Design the foot that joins a robot arm to its pedestal. Zero is the pedestal's steel top: six M10 threads on a 224 mm circle, the first at 30°, and an 8 mm dowel on that circle at 180°, standing 6 mm up.

Above, it takes the fixed flange of the first joint, 171 mm in diameter, from height 43 to 60, with 24 radial M6 threads at 51.5 (first at 7.5°) and a 6 mm dowel pointing down at 0°, radius 77.75. The turning housing, 196 mm in diameter, begins at 61. A rubber band covers the screws; it needs a 191 mm seat from 43 up.

At 0° stands a connector block, 50 mm wide, from radius 102.5 outward. It arches over anything within radius 126 and 13 mm high. Its 9 mm cable enters at height 21. Loads are 1,380 N·m of overturning and as much of slewing. Coolant mist. 200 a year.

Overturning pulls the worst bolt with 4 x 1,380 / (6 x 0.224) = 4.1 kN. The bolts sit on a 250 mm flange, 12 mm thick, and five ribs between them carry the load into the barrel. They narrow from 14 to 4 mm as they rise. The sixth rib is left out, since the connector block stands there.

A hollow, ribbed body suits a sand casting in A356 with one core; 200 a year justify a pattern but no metal die. The barrel wall is 9 mm.

The seats are turned. The joint's flange enters a 171 mm bore and rests on a 10 mm shoulder. Round it stands a 10 mm thick neck with 24 countersunk holes. Even in pure shear, overturning puts only 4 x 1,380 / (24 x 0.171) = 1.3 kN on the worst M6. The bore centres the flange, so the small dowel's hole is 0.1 mm over size. A 14 mm hole leaves room for a grommet round the cable. Paint keeps the mist off.

The model, in CadQuery:

```python
"""Base."""

import math
import cadquery as cq

CLEAR = {6: 6.6, 10: 11}
SUNK_HEAD = 2.24  # ISO 10642: head diameter over thread diameter
DOWEL_PLAY = 0.1  # on the hole that slips over a dowel: the pilot beside it centres, and the dowel only clocks
LEAD = 0.5  # lead-in chamfer

NECK, RUN_GAP, NECK_SHOULDER = 18, 1, 10  # each output flange sits in the next link's neck, under a band
DOWEL_LENGTH = 12
SPOT_FACE = 1.5
r, band, flange_r, neck_bore_r = 98, 2.5, 85.5, 70
neck_count, neck_screw, dowel = 24, 6, 6
neck_r = r - band
dowel_circle = (flange_r + neck_bore_r) / 2
BASE_R, BASE_FLANGE, BASE_HEIGHT, BASE_CIRCLE, BASE_RIB, BASE_WALL = 125, 12, 61, 112, 14, 9
BASE_CABLE_Z, BASE_CABLE_HOLE = 20, 14

root = BASE_HEIGHT - NECK
room = r - BASE_WALL
dowel_depth = DOWEL_LENGTH / 2 + 0.5


def broken(profile):
    """The corners of a profile; a third number on a corner chamfers it by so much."""
    corners = []
    for k, (x, z, *edge) in enumerate(profile):
        for other in (profile[k - 1], profile[(k + 1) % len(profile)]) if edge else ():
            share = edge[0] / math.dist((x, z), other[:2])
            corners.append((x + (other[0] - x) * share, z + (other[1] - z) * share))
        if not edge:
            corners.append((x, z))
    return corners


base_profile = [
    (room + 1, 0),
    (BASE_R, 0, 1),
    (BASE_R, BASE_FLANGE),
    (r + 0.8, BASE_FLANGE, 2),
    (r, root),
    (neck_r, root),
    (neck_r, BASE_HEIGHT - RUN_GAP),
    (flange_r, BASE_HEIGHT - RUN_GAP, LEAD),
    (flange_r, root),
    (neck_bore_r, root),
    (neck_bore_r, root - NECK_SHOULDER),
    (room, root - NECK_SHOULDER, 3),
]
piece = cq.Workplane("XZ").polyline(broken(base_profile)).close().revolve(360, (0, 0), (0, 1))

# Ribs
top = root - 2
rib = (
    cq.Workplane("XY")
    .workplane(offset=BASE_FLANGE - 1)
    .polyline([(r - 5, -BASE_RIB / 2), (BASE_R - 2, -BASE_RIB / 2), (BASE_R - 2, BASE_RIB / 2), (r - 5, BASE_RIB / 2)])
    .close()
    .workplane(offset=top - (BASE_FLANGE - 1))
    .polyline([(r - 4, -2), (r - 1, -2), (r - 1, 2), (r - 4, 2)])
    .close()
    .loft(combine=True)
)
for k in range(1, 6):  # the connector block stands in the sixth place
    piece = piece.union(rib.rotate((0, 0, 0), (0, 0, 1), 60 * k))

# Bolts, dowel and cable hole of the base, then the neck's dowel
piece = (
    piece.copyWorkplane(cq.Workplane("XY", origin=(0, 0, BASE_FLANGE)))
    .polarArray(BASE_CIRCLE, 30, 360, 6)
    .cboreHole(CLEAR[10], 18, SPOT_FACE)
    .copyWorkplane(cq.Workplane("XY", origin=(-BASE_CIRCLE, 0, 0)))
    .circle(8 / 2)
    .cutBlind(dowel_depth)
    .copyWorkplane(cq.Workplane("YZ", origin=(r + 3, 0, BASE_CABLE_Z + 1)))
    .hole(BASE_CABLE_HOLE, BASE_WALL + 6)
    .copyWorkplane(cq.Workplane("XY", origin=(dowel_circle, 0, root)))
    .circle((dowel + DOWEL_PLAY) / 2)
    .cutBlind(-dowel_depth)
)

# Countersunk screws around the neck
hole_r = CLEAR[neck_screw] / 2
sink_r = (SUNK_HEAD * neck_screw + 2 * 0.3) / 2
screw = (
    cq.Workplane("XY", origin=(0, 0, BASE_HEIGHT - (NECK + RUN_GAP) / 2))
    .polyline([
        (neck_r, 0),
        (neck_r, sink_r),
        (neck_r - (sink_r - hole_r), hole_r),
        (flange_r - 0.5, hole_r),
        (flange_r - 0.5, 0),
    ])
    .close()
    .revolve(360, (0, 0), (1, 0))
)
for k in range(neck_count):
    piece = piece.cut(screw.rotate((0, 0, 0), (0, 0, 1), (180 + 360 * k) / neck_count))

result = piece
```
